The flat deck of a greenhouse cart has an opening over its battery and electrics. This part closes it, flush with the deck. A load rack stands on top and is taken off first when the opening is needed.

Datum: the cart's middle; x across, y toward the tail, in mm.
- Opening: x ±241, y -611 to 651, corner radius 4.
- Support: steel rails 60 wide along x = ±225, and cross rails 60 wide at y = -585 and 647. Their tops lie 2 below the deck's surface.
- M8 threads in the rails at x = ±225, y = -500, 0 and 500.
- The rack's two feet, tubes 30 wide, stand along x = ±225. Their screws pass through into those threads and carry the rack with 100 kg.
- One person lifts the part out by hand, with no tool.
- Dripping water, humid air. The battery reaches to y = 127, the electrics box lies forward of it.

100 a year.

This is a lid that also sits in a clamped joint. The rails lie 2 mm below the deck, so 2 mm sheet comes out flush, and all four edges rest on steel. It needs no folds: the rack's weight goes straight through it into the rails.

5052 aluminium resists the damp and keeps the piece to about 3.2 kg, easy for one person. It is cut by laser in one pass and powder-coated.

At 480 x 1,260 mm it leaves a 1 mm gap all round, enough to drop in after painting. Six 9 mm holes pass the rack's M8 screws, so the hatch needs no fasteners of its own.

With a flush lid there is no edge to grip. A 25 mm finger hole on the centreline at y = 500 lifts it. Water that enters there falls well behind the battery and the electrics box.

The model, in OpenSCAD:

```openscad
// Deck hatch.

$fn = 96;

CLEAR_M8 = 9;  // ISO 273 clearance hole
SIDES = [-1, 1];
SKIN = 2;
HATCH_W = 480;
HATCH_L = 1260;
HATCH_Y = 20;
HATCH_R = 3;
FINGER_D = 25;  // to lift the hatch by, under the rack
FINGER_Y = 500;
RACK_W = 480;
FOOT_W = 30;
RACK_BOLT_YS = [-500, 0, 500];
RACK_X = (RACK_W - FOOT_W) / 2;

module deck_hatch() {
    translate([0, 0, -SKIN])
        linear_extrude(SKIN)
            difference() {
                translate([0, HATCH_Y])
                    offset(r = HATCH_R)
                        square([HATCH_W - 2 * HATCH_R, HATCH_L - 2 * HATCH_R], center = true);
                for (k = SIDES, y = RACK_BOLT_YS)
                    translate([k * RACK_X, y])
                        circle(d = CLEAR_M8);
                translate([0, FINGER_Y])
                    circle(d = FINGER_D);
            }
}

deck_hatch();
```
